A mower's emergency button is 37 x 78 mm and carries two magnets, 16 mm apart across its width of 78. Both must go down together wherever the button is pressed, so it rides on a hinged lever. Design that lever.

From the hinge axis, forward and up:
- Two saddles for 5 mm journals, each 6.2 mm long, centred 33.5 mm to each side. They are open below; a rib under each keeps its journal in, with 0.4 mm of play up and down.
- The button's two posts end 60 mm forward, 24 mm to each side, 1.5 mm up. They take 3.9 mm screws from below. Rings of 12.4 mm round them, at the same height, stop the upward travel.
- The button turns 2.2° down, which lowers the magnets, 73 mm forward, by 2.8 mm.
- A lid lies 9.5 mm below the axis, and a gasket 66.5 mm forward.
- Springs need 6 to 14 N at the button, most at its edge near the hinge; the press may be 39 mm off centre.
- The sensors switch at 1.2 and 1.7 mm of travel.
- Damp air; 30,000 a year.

Stiffness against twisting decides this part. A press of 14 N at 39 mm off centre twists it with 550 Nmm, which the journals take as about 8 N each.

I mould it in glass-filled nylon as a 3 mm plate, 70 x 60 mm, with a rim and two crossed ribs 3.5 mm deep underneath. Diagonal ribs resist twisting far better than straight ones of the same depth. Without the journals it is 6.5 mm high, and its front edge stays about 2 mm off the lid with the button down.

Journals of 5 mm stand out 6.5 mm at each side. Their vertical play of 0.4 mm over 67 mm makes the magnets differ by 0.1 mm. The lever's own twist adds more: in damp nylon, with a shear modulus of about 2,000 MPa, the plate without its ribs (60 x 3³ / 3 = 540 mm⁴) would turn 0.03 rad over the 60 mm to the screws, which is 0.5 mm between the magnets. So they differ by 0.6 mm at most, and less with the ribs. When the first is down 2.8 mm, the other is down at least 2.2 mm, past the second switching point at 1.7 mm.

Two 4.3 mm holes take the screws, whose heads lie between the ribs. The mould parts through the journals, so they need no slides.

The model, in FreeCAD:

```python
"""Stop lever. Its own origin lies under the button's middle, at the height of the lawn; x runs to the rear, and the hinge axis is at x = 60, z = 187.5. Crossed ribs keep it from twisting."""

import math
import FreeCAD as App
import Part
from FreeCAD import Vector

DRAFT = math.tan(math.radians(0.75))
SIDES = (-1, 1)
STOP_X = 225
STOP_POST = 24
STOP_PIVOT, LEVER_Z, LEVER_HALF, TRUNNION = (285, 187.5), (186, 189), 30, (5, 6.5)


def outline(rect, r=0, inset=0, z=0):
    """A closed wire round the rectangle (x0, x1, y0, y1) with corner radius r, drawn in by inset."""
    x0, x1, y0, y1 = rect
    x0, x1, y0, y1 = x0 + inset, x1 - inset, y0 + inset, y1 - inset
    if not r:
        return Part.makePolygon([Vector(x0, y0, z), Vector(x1, y0, z), Vector(x1, y1, z), Vector(x0, y1, z), Vector(x0, y0, z)])
    r = max(r - inset, 0.4)
    centres = [(x0 + r, y0 + r, 180), (x1 - r, y0 + r, 270), (x1 - r, y1 - r, 0), (x0 + r, y1 - r, 90)]
    runs = []
    for x, y, start in centres:
        angles = [math.radians(start + a) for a in (0, 45, 90)]
        runs.append([Vector(x + r * math.cos(a), y + r * math.sin(a), z) for a in angles])
    edges = []
    for run, after in zip(runs, runs[1:] + runs[:1]):
        edges.append(Part.Arc(*run).toShape())
        edges.append(Part.LineSegment(run[-1], after[0]).toShape())
    return Part.Wire(edges)


def tapered(rect, r, *levels):
    """An outline carried through levels of (z, inset): drafted walls, steps and chamfers."""
    return Part.makeLoft([outline(rect, r, inset, z) for z, inset in levels], True, True)


def drafted(rect, root, tip):
    """A rib or pad with the outline at its tip, thicker toward its root."""
    return tapered(rect, 0, (root, -abs(tip - root) * DRAFT), (tip, 0))


(low, high), (d, length), back, half = LEVER_Z, TRUNNION, STOP_PIVOT[0] - STOP_X, LEVER_HALF
plan, depth = (-6, back + 4, -half, half), 3.5

lever = tapered(plan, 2, (low - depth, 0.1), (STOP_PIVOT[1], 0), (high, 0.03))

reach = half * math.sqrt(2)
brace = drafted((-reach, reach, -0.8, 0.8), low, low - depth - 1)
pocket = tapered(plan, 2, (low - depth, 1.6), (low, 1.7))
for s in SIDES:
    pocket = pocket.cut(brace.rotated(Vector(0, 0, 0), Vector(0, 0, 1), s * 45).translated(Vector(back - half + 4, 0, 0)))
lever = lever.cut(pocket)

for s in SIDES:
    tip = half + length
    axis = Vector(0, s, 0)
    pin = Part.makeCylinder(d / 2, tip - 0.5 - (half - 1), Vector(back, s * (half - 1), STOP_PIVOT[1]), axis)
    end = Part.makeCone(d / 2, d / 2 - 0.5, 0.5, Vector(back, s * (tip - 0.5), STOP_PIVOT[1]), axis)
    lever = lever.fuse(pin.fuse(end))
    lever = lever.cut(Part.makeCylinder(4.3 / 2, high - low + 2, Vector(0, s * STOP_POST, low - 1)))

result = lever.removeSplitter()
Part.show(result)
```
